Design a clutch pulley, 20 a year. Datum: its axis and the back of the inner plate, which is 2.5 mm thick; the outer plate starts at 19.5 mm. Two ball bearings, 6.35 mm bore, have inner rings from -0.1 to 3.08 and 18.92 to 22.1 mm. A 2 mm cord pulls 255 N at 12.5 mm radius, 320 N at worst. It leaves at 8.2 mm along, up to 17 degrees outward, and needs one spare turn beside it. A 22 mm ratchet ring, at 15 to 18.5 mm, has a wavy bore of 15 lobes, 1.18 mm in radius on a circle of 7.95 mm radius. Two 2 mm pins stand at 16.5 and 12.8 mm radius, 119 degrees apart: at 139 and 258 degrees as drawn, counterclockwise seen from the outer plate. A torsion spring, 19.4 mm outside with 10 coils of 1 mm wire, sits behind; its front leg enters the pulley at 6.4 mm radius and 195 degrees. A 4 mm boss at 13.6 mm radius and 163 degrees, up to 4.3 mm, ends the wind-in after 220 degrees clockwise. A 7.5 mm shaft passes 22.5 mm away.

Everything has to fit between plates 17 mm apart, so the torsion spring goes inside the pulley, in a recess 21.4 mm across and 10.5 mm deep. A short arbor in it supports the spring's end coil.

I turn pulley and journals in one piece of 7075-T6. That saves a joint, and the groove runs true to the bearings. The cord's 320 × 12.5 = 4 N m passes through the hub to the ratchet; the journals carry only side load. The journals are 6.34 mm.

The rim is 37 mm, which leaves 0.25 mm to the neighbouring shaft, and it starts 0.9 mm from the plate: both gaps are too small for a slack cord. The groove's root takes two turns side by side. Its outer flank flares by 32 degrees, so that the cord can leave outward without rubbing on the rim.

Milling adds the lobed hub that drives the ratchet, a raised land for the pins, and a 4.2 mm track at the back, whose end meets the boss. The cord is knotted through a countersunk hole in the flange.

CAD program (build123d, mm):

```python
"""Pulley. Turned in one with its two journals."""

from math import cos, degrees, radians, sin, sqrt
from build123d import *

WOUND = 36  # as drawn, the pulley has wound in three teeth since a pawl engaged the ratchet
TAKE_UP = 220  # and can wind in this much further, to its stop
BEARING_SLIP = 0.01  # a journal under its ball bearing's bore: the clutch turns only when it is unloaded
LEAD_IN = 0.3
CORD_D = 2  # four aramid strands of 0.97
CORD_R = 12.5  # winding radius, to the cord's middle
PLATE_T, GAP = 2.5, 17
BEARING_BORE = 6.35
BEARING_W = 3.175
BEARING_FLANGE_T = 0.58
END_PLAY = 0.04
JOURNAL_D = BEARING_BORE - BEARING_SLIP
SHAFT_D = 7.5
PULLEY_D, PULLEY_Z, PULLEY_W, CENTRE_MARK_D = 37, 3.4, 10.7, 2  # it runs too close to the inner plate for a slack cord to slip between
GROOVE_R, GROOVE_FLARE, RIM_R, DEAD_Z = CORD_D / 2, 32, 0.5, 6.2
GROOVE_Z = DEAD_Z + CORD_D
RECESS_D, RECESS_Z, RECESS_BOSS_D = 21.4, 13.9, 8.4  # room for the return spring
WIND_STOP = (13.6, 163)
WIND_STOP_D = 4
TRACK_W, TRACK_Z, TRACK_OVERRUN = 4.2, 4.5, 15
RATCHET_Z = 15
RATCHET_W = 3.5
TEETH = 30
LOBES = TEETH // 2
LOBE_R = 1.1
LOBE_CIRCLE_R = 7.95
PIN_D = 2
PIN_LOBE_R = 1.9
LAND_R = 11.6
PIN_HOLE_DEPTHS = (5, 3.6)  # through the flange, and blind over the cord
ENGAGE_PIN, RELEASE_PIN, CORD_HOLE = (16.5, 175), (12.8, 294), (15, 142)  # radius, and angle at engagement
CORD_HOLE_D = 2.5
CORD_MOUTH_D = 3.5
RETURN_R = 9.2
RETURN_BEND = 1.5
RETURN_AT = 181
RETURN_HOLE_D, RETURN_MOUTH_D = 1.5, 2.6
ARBOR_D, ARBOR_WALL, ARBOR_H, ARBOR_SPAN = 16.2, 1, 2.5, 90


def polar(radius, angle):
    return Vector(radius * cos(radians(angle)), radius * sin(radians(angle)))


def on_pulley(radius, angle):
    """A place on the pulley, from its angle at engagement."""
    return polar(radius, angle - WOUND)


def lobed(lobes):
    """An outline round circles (centre, radius, radius of the hollow that leads to the next), counterclockwise."""
    hollows = []
    for (a, ra, blend), (b, rb, _) in zip(lobes, lobes[1:] + lobes[:1]):
        a, b = Vector(a), Vector(b)
        span = (b - a).length
        along = ((ra + blend) ** 2 - (rb + blend) ** 2 + span**2) / (2 * span)
        way = (b - a) / span
        centre = a + way * along + Vector(way.Y, -way.X) * sqrt((ra + blend) ** 2 - along**2)
        hollows.append((a + (centre - a).normalized() * ra, b + (centre - b).normalized() * rb, centre, blend))
    with BuildSketch() as outline:
        with BuildLine():
            for (start, end, centre, blend), (following, *_) in zip(hollows, hollows[1:] + hollows[:1]):
                hollow = ThreePointArc(start, centre + ((start + end) / 2 - centre).normalized() * blend, end)
                TangentArc(end, following, tangent=hollow % 1)
        make_face()
    return outline.sketch


def wavy(grow):
    """The wavy key of the ratchet ring."""
    return lobed([(polar(LOBE_CIRCLE_R, 360 * k / LOBES), LOBE_R + grow, LOBE_R - grow) for k in range(LOBES)])


RETURN_START = polar(RETURN_R, RETURN_AT)
RETURN_HOLES = [RETURN_START + polar(RETURN_BEND, RETURN_AT - 90), polar(RETURN_R - 2 * RETURN_BEND, RETURN_AT) + polar(RETURN_BEND, RETURN_AT + 90)]  # in the inner plate, in the pulley
TIMING_PINS = [on_pulley(*ENGAGE_PIN), on_pulley(*RELEASE_PIN)]
SHAFT_ENDS = (PLATE_T + BEARING_FLANGE_T - BEARING_W, PLATE_T + GAP - BEARING_FLANGE_T + BEARING_W)
SHAFT_SHOULDERS = (PLATE_T + BEARING_FLANGE_T + END_PLAY, PLATE_T + GAP - BEARING_FLANGE_T - END_PLAY)


def arbor_outline(side):
    """The arbor under an end coil of the return spring; side is 1 on the inner plate and -1 in the pulley."""
    with BuildSketch() as outline:
        with BuildLine(mode=Mode.PRIVATE):
            middle = CenterArc((0, 0), (ARBOR_D - ARBOR_WALL) / 2, RETURN_AT + side * 90 - ARBOR_SPAN / 2, ARBOR_SPAN)
        SlotArc(middle, ARBOR_WALL)
    return outline.sketch


def land_outline():
    """The raised land that carries the timing pins."""
    engage, release = TIMING_PINS
    return lobed([((0, 0), LAND_R, 60), (engage, PIN_LOBE_R, 60), ((0, 0), LAND_R, 60), (release, PIN_LOBE_R, 60)])


def track_outline():
    """The track of the wind-in stop; its far end meets the boss when the pulley has turned by TAKE_UP."""
    radius, angle = WIND_STOP
    start, end = angle - WOUND - TRACK_OVERRUN, angle + TAKE_UP - degrees((TRACK_W - WIND_STOP_D) / 2 / radius)
    with BuildSketch() as outline:
        with BuildLine(mode=Mode.PRIVATE):
            middle = CenterArc((0, 0), radius, start, end - start)
        SlotArc(middle, TRACK_W)
    return outline.sketch


land, hub, track, arbor = land_outline(), wavy(0), track_outline(), arbor_outline(-1)
rim, front, top, journal = PULLEY_D / 2, PULLEY_Z + PULLEY_W, RATCHET_Z + RATCHET_W, JOURNAL_D / 2
(start, end), (low, high) = SHAFT_ENDS, SHAFT_SHOULDERS
with BuildPart() as pulley:
    with BuildSketch(Plane.XZ) as section:
        with BuildLine():
            Polyline((SHAFT_D / 2, PULLEY_Z), (SHAFT_D / 2, low), (journal, low), (journal, start + LEAD_IN), (journal - LEAD_IN, start), (0, start), (0, end),
                     (journal - LEAD_IN, end), (journal, end - LEAD_IN), (journal, high), (SHAFT_D / 2, high), (SHAFT_D / 2, front), (rim, front))
            dead, working = CenterArc((CORD_R, DEAD_Z), GROOVE_R, 180, 90), CenterArc((CORD_R, GROOVE_Z), GROOVE_R, 90 + GROOVE_FLARE, 90 - GROOVE_FLARE)
            Polyline((SHAFT_D / 2, PULLEY_Z), (rim, PULLEY_Z), (rim, DEAD_Z - GROOVE_R), dead @ 1)
            Line(dead @ 0, working @ 1)
            flank = PolarLine(working @ 0, rim - (working @ 0).X, GROOVE_FLARE, length_mode=LengthMode.HORIZONTAL)
            Line(flank @ 1, (rim, front))
        make_face()
        fillet(section.vertices().filter_by(lambda v: v.X > rim - 0.1 and PULLEY_Z + 0.1 < v.Y < front - 0.1), RIM_R)
    revolve(axis=Axis.Z)
    extrude(Pos(0, 0, front) * land, amount=RATCHET_Z - front)
    extrude(Pos(0, 0, RATCHET_Z) * hub, amount=RATCHET_W)
    with BuildSketch(Plane.XY.offset(PULLEY_Z)):
        Circle(RECESS_D / 2)
        Circle(RECESS_BOSS_D / 2, mode=Mode.SUBTRACT)
    extrude(amount=RECESS_Z - PULLEY_Z, mode=Mode.SUBTRACT)
    extrude(Pos(0, 0, RECESS_Z) * arbor, amount=ARBOR_H, dir=(0, 0, -1))
    extrude(Pos(0, 0, PULLEY_Z) * track, amount=TRACK_Z - PULLEY_Z, dir=(0, 0, 1), mode=Mode.SUBTRACT)
    for at, depth in zip(TIMING_PINS, PIN_HOLE_DEPTHS):
        with Locations(at + Vector(0, 0, RATCHET_Z - depth)):
            Cylinder(PIN_D / 2, depth, align=(Align.CENTER, Align.CENTER, Align.MIN), mode=Mode.SUBTRACT)
    with Locations(on_pulley(*CORD_HOLE) + Vector(0, 0, front)):
        CounterSinkHole(CORD_HOLE_D / 2, CORD_MOUTH_D / 2, front - GROOVE_Z, 90)
    with Locations(Plane(RETURN_HOLES[1] + Vector(0, 0, RECESS_Z), z_dir=(0, 0, -1))):
        Cylinder(RETURN_HOLE_D / 2, top - RECESS_Z, align=(Align.CENTER, Align.CENTER, Align.MAX), mode=Mode.SUBTRACT)
        Cone(0, RETURN_MOUTH_D / 2, RETURN_MOUTH_D / 2, align=(Align.CENTER, Align.CENTER, Align.MAX), mode=Mode.SUBTRACT)
    with Locations((0, 0, end)):
        Cone(0, CENTRE_MARK_D / 2, CENTRE_MARK_D / 2, align=(Align.CENTER, Align.CENTER, Align.MAX), mode=Mode.SUBTRACT)

result = pulley.part
```
